Needed: 6,000 lugs a year, used in pairs, to join a sliding brace to the swinging side arm of a lift.

The arm has a flat face 45 mm wide. The brace is a 16 mm round bar with an 8 mm cross pin, and the pin's axis is 33.5 mm from that face. The bar goes on 16 mm past the pin and must be free to turn between the two lugs as the arm swings.

At full load the brace pushes with 6.2 kN, shared by the pair, and with 9.3 kN in the proof test. Its direction changes with the arm's position. The lift works on building sites, in dust and rain.

Each lug carries up to 4.65 kN in its own plane, so a thin flat plate on edge does the job. I choose 4 mm S355, cut by laser. The pin bears on 8 x 4 mm at 145 MPa in the proof test.

The lug is widest where the moment is greatest. It is 56 mm wide at the arm, of which about 45 mm is straight edge once the corners are rounded, and tapers to 28 mm at the outer end. If the whole force acted along the arm, the root would see 4.65 kN x 33.5 mm = 156 N·m, or about 115 MPa.

The 8.2 mm hole leaves the pin free to turn. It has about 10 mm of metal beyond it. Both lugs of a pair are the same flat blank, welded on edge and powder coated with the arm. The holes are plugged for coating, since a coat of 0.06 to 0.1 mm would take 0.12 to 0.2 mm off their diameter and could bind the pin. Their bare walls are greased when the pin goes in.

The part in CadQuery (millimetres):

```python
"""Brace lug. x = 0 is the middle of the arm, a 45 mm square tube, so the arm's face is at x = -22.5; y runs along the arm."""

import cadquery as cq

STAB_TUBE = 45
BRACE_X = -56
BRACE_LUG_T = 4


def plate(outline, t, radius, holes=()):
    """A flat plate with round corners, and holes given as (place, diameter)."""
    part = cq.Workplane("XY").polyline(outline).close().extrude(t).edges("|Z").fillet(radius)
    for at, d in holes:
        part = part.cut(cq.Workplane("XY").moveTo(*at).circle(d / 2).extrude(t))
    return part


x = -STAB_TUBE / 2

result = plate([(x, -28), (x, 28), (BRACE_X - 14, 14), (BRACE_X - 14, -14)], BRACE_LUG_T, 4, [((BRACE_X, 0), 8.2)])
```
